Between the motor and the brush roller of a robot vacuum, one gear bridges a gap and passes the motion on. Design that gear. Heights are from the gear case's mounting face, in mm.
- Runs on a fixed steel pin of 2, between a case boss at 7.8 and a lid at 12.3.
- Driven by an acetal pinion: 12 teeth, module 0.6, shift +0.3, 10.8 away, up to 9,500 rpm.
- Drives an acetal gear: 36 teeth, module 0.6, shift +0.3, 18 away on the opposite side, teeth from 7.9 to 11.9.
- Tooth force up to 8 N at each mesh.
- Silicone grease at assembly, none afterwards.
- Quantity: 50,000 a year.

Both centre distances lead to the same answer: 24 teeth of module 0.6. A profile shift of −0.3 balances the +0.3 of both neighbours, so each pair runs at its standard distance.

Both neighbours are acetal, so this gear is PA6; unlike plastics wear each other less. It is injection-moulded, bore included.

In a straight train the two tooth forces add up on the pin, to 16 N. Over 2 × 3.7 mm of bore that is 2.2 MPa, and it lasts only while the roller is jammed; the 0.5 m/s of free running comes with far less load. Greased PA6 can run on the steel without a bush. The bore is 2.1, which leaves 0.1 for grease and the mould's tolerance; moisture swells the gear as a whole, and so widens the bore a little.

A width of 4 covers the driven gear's teeth and leaves 0.5 of end play between boss and lid. A 0.3 chamfer helps the gear onto its pin.

The model, in CadQuery:

```python
"""Roller idler. Its z = 0 is the gear's lower face, 7.9 above the gear case's mounting face."""

import math
import cadquery as cq

PIN_BORE = 2.1
LEAD_IN = 0.3
SHIFT = 0.3
BACKLASH = 0.15
ROLLER_STAGES = [(0.6, 12, 24), (0.6, 24, 36), (0.6, 12, 32)]


def teeth(module, count, shift, gap=False):
    """An involute gear of 20 degrees: a tooth points to +x, or else a gap to -x."""
    pressure, pitch = math.radians(20), module * count / 2
    base, root, tip = pitch * math.cos(pressure), pitch + (shift - 1.25) * module, pitch + (shift + 0.95) * module
    involute = lambda a: math.tan(a) - a
    half = lambda r: (math.pi / 2 + 2 * shift * math.tan(pressure) - BACKLASH / 2) / count + involute(pressure) - involute(math.acos(min(base / r, 1)))
    flank = max((2 * root + 3 * tip) / 5, base)
    outline = cq.Workplane("XY")
    for k in range(count):
        middle = 2 * math.pi * k / count + (math.pi + math.pi / count if gap else 0)
        on = lambda r, s: (r * math.cos(middle + s * half(r)), r * math.sin(middle + s * half(r)))
        outline = outline.lineTo(*on(root, -1)) if k else outline.moveTo(*on(root, -1))
        outline = (
            outline.threePointArc(on(flank, -1), on(tip, -1))
            .lineTo(*on(tip, 1))
            .threePointArc(on(flank, 1), on(root, 1))
        )
    return outline.close()


module, _, count = ROLLER_STAGES[0]

result = (
    teeth(module, count, -SHIFT, True)
    .extrude(4)
    .faces("<Z")
    .workplane(origin=(0, 0, 0))
    .cskHole(PIN_BORE, PIN_BORE + 2 * LEAD_IN, 90)
)
```
